In a lab jack the lifting screw hangs from a bearing set into the underside of a 15 mm aluminium plate. The cap holds the bearing's outer ring up in its seat and so carries the whole load: 340 N in use, 7.1 kN if the table jams. The outer ring is 35 mm in diameter and stands 3.9 mm below the plate's face; the inner ring, 22 mm across, and the 20 mm screw turn inside it. The nearest guide bush, 28 mm in diameter, hangs beside it, centred 38 mm from the screw's axis. A collar clamped on the screw turns 10.6 mm below the plate. There are 300 jacks a year.

Since the load hangs on this cap, its screws come first. Four M4 screws share 7.1 kN at 7,100 / (4 × 8.78) = 202 MPa, which stainless ones stand; M3 would see 353 MPa. They sit on a 46 mm circle, outside the ring.

That makes the cap 44 mm square, 2 mm clear of the bush. It is 8 mm thick, and the heads are sunk 4.2 mm, so nothing reaches down toward the collar.

The recess is 35.2 mm wide and 3.8 mm deep, while the ring stands out 3.9 mm. The cap therefore stops 0.1 mm short of the plate and clamps the ring, not the plate. A 4.2 mm lip remains under the ring; in a jam it shears at 7,100 / (π × 35.2 × 4.2) = 15 MPa. The 29 mm hole clears the inner ring and the screw. I mill it from 6061 bar, and anodise it.

The part in build123d (millimetres):

```python
"""Bearing cap."""

import math
from build123d import *

CORNER, EDGE = 1.5, 0.5  # chamfers of upright corners and of edges
UPPER_Z = 281
CLEAR = {2.5: 2.9, 3: 3.4, 4: 4.5, 5: 5.5, 6: 6.6}  # ISO 273 clearance holes
BEARING_D = 35
BEARING_W = 15.9
SEAT_H, SEAT_THROUGH = 12, 29  # bored from below
BEARING_Z = UPPER_Z + SEAT_H - BEARING_W
CAP_S = 44
CAP_T = 8
CAP_PCD = 46
CAP_SINK_D = 7.5
CAP_SINK_H = 4.2
CAP_NIP, CAP_BORE = 0.1, BEARING_D + 0.2  # the cap stands off the plate, so that it clamps the outer ring
CAP_Z = UPPER_Z - CAP_NIP - CAP_T
CAP_RECESS = CAP_Z + CAP_T - BEARING_Z
LOW = (Align.CENTER, Align.CENTER, Align.MIN)


def grid(dx, dy):
    return [(i * dx / 2, j * dy / 2) for i, j in ((1, 1), (-1, 1), (-1, -1), (1, -1))]


def four(pcd):
    """Four holes at 45 degrees on a bolt circle."""
    return grid(pcd / math.sqrt(2), pcd / math.sqrt(2))


def block(width, length, height, corner=CORNER):
    """A block with chamfered corners and edges."""
    with BuildPart() as blank:
        Box(width, length, height, align=LOW)
        chamfer(blank.edges().filter_by(Axis.Z), corner)
        chamfer(blank.edges().filter_by(Plane.XY), EDGE)
    return blank.part


with BuildPart() as cap:
    add(block(CAP_S, CAP_S, CAP_T))
    with Locations((0, 0, CAP_T)):
        CounterBoreHole(SEAT_THROUGH / 2, CAP_BORE / 2, CAP_RECESS)
    with Locations(Rot(180, 0, 0)), Locations(*four(CAP_PCD)):
        CounterBoreHole(CLEAR[4] / 2, CAP_SINK_D / 2, CAP_SINK_H)

result = cap.part
```
